Background: the muscles that straighten an exoskeleton's elbow end in a braided sleeve. The sleeve is pressed flat, 12 mm wide and 4 mm thick, passed round a bar and bound back on itself. This part provides the bar and ties it to a metal band on the forearm.

Requirements, measured from the one 3 mm rivet that holds it:
- The band's upper edge is 9.5 mm above the rivet. The sleeve must pass behind the bar without touching the band.
- The muscle pulls upward, with up to 110 N at the limit of its relief valve.
- Neighbouring parts of the same kind sit 24 mm to each side.
- The sleeve moves a little with every stroke and must not be cut.
- Sweat and damp sleeves must not rust it.
- Sixty a year.

Everything lies in one plane, so a flat link does the job: 2 mm stainless 304, laser-cut. Tumbling rounds the edges well, because a sharp slot would saw through the braid. Stainless also stands the damp.

The slot is 12.6 × 4.6 mm, for a fold of 12 × 4. It starts 10.4 mm above the rivet, so the sleeve clears the band's edge by at least 0.9 mm. Above it is the bar, 3.5 mm deep. Taken as a simple beam, it sees 110 × 12.6 / 8 = 173 N mm on a section modulus of 4.1 mm³, about 42 MPa, which is low for this steel.

Webs of 2.2 mm on each side of the slot make the head 17 mm wide, well inside the 24 mm spacing. The link narrows to 13 mm round the 3.2 mm rivet hole, and its lower end is rounded.

The part in OpenSCAD (millimetres):

```openscad
// Extensor eye. y runs up toward the bar; the rivet hole is at y = 3, not at the origin.

$fn = 96;

RIVET_3 = 3.2;
EYE_T = 2;
EYE_R = 6.5;
EYE_SLOT = [12.6, 4.6];
EYE_WEB = 2.2;
EYE_BAR = [18, 21.5];
REAR_EYE_RISE = 3;

CORNER_R = 2;
FOOT_R = EYE_R - 1;
SLOT_R = 1;
eps = 0.01;

hole = RIVET_3;
at = REAR_EYE_RISE;

half = EYE_SLOT[0] / 2 + EYE_WEB;
low = EYE_BAR[0] - EYE_SLOT[1] - EYE_WEB;
top = EYE_BAR[1];
side = [[EYE_R, at - EYE_R], [EYE_R, at + 3], [half, low], [half, top]];

module round_outer(r) {
    offset(r = r) offset(delta = -r) children();
}

module round_inner(r) {
    offset(r = -r) offset(delta = r) children();
}

module outline() {
    foot_y = at - EYE_R + FOOT_R;
    intersection() {
        round_inner(CORNER_R) round_outer(CORNER_R)
            polygon(concat(side, [for (i = [len(side) - 1 : -1 : 0]) [-side[i][0], side[i][1]]]));

        // wide rounding of the foot
        union() {
            hull()
                for (x = [-1, 1])
                    translate([x * (EYE_R - FOOT_R), foot_y]) circle(r = FOOT_R);
            translate([-half - 1, foot_y]) square([2 * half + 2, top - foot_y + 1]);
        }
    }
}

module slot() {
    round_outer(SLOT_R) square(EYE_SLOT, center = true);
}

module link() {
    difference() {
        linear_extrude(EYE_T) outline();
        translate([0, at, -eps]) cylinder(d = hole, h = EYE_T + 2 * eps);
        translate([0, EYE_BAR[0] - EYE_SLOT[1] / 2, -eps])
            linear_extrude(EYE_T + 2 * eps) slot();
    }
}

link();
```
